Two folding blades have to be joined to a quadcopter's rotor shaft. Datum: the rotor axis at the middle of the arm; z up, in mm.

The shaft has a shoulder at z 4.33. Above it is an end 1.3 in diameter, up to z 8.5, with a diamond knurl whose crests stand 0.06 higher. The bush below ends at z 4.2, in a well of radius 2.0 that widens to 2.2 at the arm's top, z 5.1. The blades hinge 5.0 to either side of the axis. Their roots are 4.8 across and 2.4 high, with 2.2 holes, and lie from z 8.9. A cap covers them from z 11.4, with 2.1 blind holes 0.8 deep over the hinges. Its middle reaches down to z 10.7 and has a 2.7 recess up to 11.1. A 1.2 × 3 tapping screw holds it, head seat at z 11.8.

Worst loads: 0.32 N of lift, 2.9 mN·m, and about 7 N outward from each blade at 10,800 rpm. 1.2 million a year.

The outward pull of the blades is by far the largest load. On a 2.0 mm pin standing alone, 7 N at 1.3 mm height gives 9 N·mm and about 12 MPa. The pins run 0.7 mm into the cap's holes, but with 0.05 mm of room all round. The cap only catches a pin that leans that far, so the 12 MPa counts in full. ABS, which yields at about 40 MPa, is strong enough, and pins, plate and neck come out of one mould.

The plate, 15.6 × 5.7 mm and 1.2 mm thick, lies 0.1 mm under the blade roots. With the cap on, they have 0.2 mm of play in all and swing freely.

The neck reaches down through the arm's top to the shaft's shoulder. That gives a grip of 4.2 mm on the knurl, with a bore of 1.28 mm. It narrows to 3.6 mm at the end to turn clear in the well. Above, a 2.6 mm spigot centres the cap, and the screw's pilot hole continues down to the shaft.

The part in FreeCAD (millimetres):

```python
"""Hub. It is pressed to the shaft's shoulder while the shaft stands on an anvil, before the arm is closed; its neck then reaches into the pod, down to the bush."""

import FreeCAD as App
import Part
from FreeCAD import Vector

SMALL_PILOT = 0.95
POD_TOP = 5.1
BUSH_L = 1.5
BUSH_Z = 2.7
PLAY_DOWN = 0.13
SHAFT_END_D = 1.3
SHAFT_Z = (-4.3, BUSH_Z + BUSH_L + PLAY_DOWN, 8.5)  # foot, shoulder, top
HUB_PRESS = 0.02
HUB_SIZE = (15.6, 5.7)
HUB_NECK_D = 4.0
HUB_PLATE_Z = (7.6, 8.8)
CAP_Z = (11.4, 13.0)
HUB_BOSS_Z = 10.6
HUB_END_D = 3.6
HUB_SPIGOT_D = 2.6
HUB_SPIGOT_Z = 11.1
BLADE_PIN_X = 5.0
BLADE_PIN_D = 2.0


def disc(z, top, d, x=0):
    return Part.makeCylinder(d / 2, top - z, Vector(x, 0, z))


def oblong(z, size):
    r = size[1] / 2
    x = size[0] / 2 - r
    return Part.Face(Part.Wire([
        Part.LineSegment(Vector(-x, -r, z), Vector(x, -r, z)).toShape(),
        Part.Arc(Vector(x, -r, z), Vector(x + r, 0, z), Vector(x, r, z)).toShape(),
        Part.LineSegment(Vector(x, r, z), Vector(-x, r, z)).toShape(),
        Part.Arc(Vector(-x, r, z), Vector(-x - r, 0, z), Vector(-x, -r, z)).toShape(),
    ]))


BLADE_PINS = [(-BLADE_PIN_X, 0), (BLADE_PIN_X, 0)]

low, neck = SHAFT_Z[1], HUB_NECK_D / 2

plate = oblong(HUB_PLATE_Z[0], HUB_SIZE).extrude(Vector(0, 0, HUB_PLATE_Z[1] - HUB_PLATE_Z[0]))
plate = plate.makeChamfer(0.3, [e for e in plate.Edges if e.CenterOfMass.z < HUB_PLATE_Z[0] + 0.01])

outline = [(0, low), (HUB_END_D / 2, low), (neck - 0.04, POD_TOP + 0.2), (neck, HUB_PLATE_Z[0]), (0, HUB_PLATE_Z[0])]
profile = Part.Face(Part.makePolygon([Vector(x, 0, z) for x, z in outline + outline[:1]]))
stem = profile.revolve(Vector(0, 0, 0), Vector(0, 0, 1), 360)

boss = disc(HUB_PLATE_Z[1], HUB_BOSS_Z, HUB_NECK_D)
spigot = disc(HUB_BOSS_Z, HUB_SPIGOT_Z, HUB_SPIGOT_D)  # centres the cap

pins = []
pin_top = CAP_Z[0] + 0.7
for x, y in BLADE_PINS:
    pin = disc(HUB_PLATE_Z[1], pin_top, BLADE_PIN_D, x)
    pins.append(pin.makeChamfer(0.2, [e for e in pin.Edges if e.CenterOfMass.z > pin_top - 0.01]))

hub = plate.multiFuse([stem, boss, spigot] + pins).removeSplitter()
hub = hub.cut(disc(low, SHAFT_Z[2], SHAFT_END_D - HUB_PRESS))
hub = hub.cut(disc(low, HUB_SPIGOT_Z + 1, SMALL_PILOT))

result = hub.removeSplitter()
Part.show(result)
```
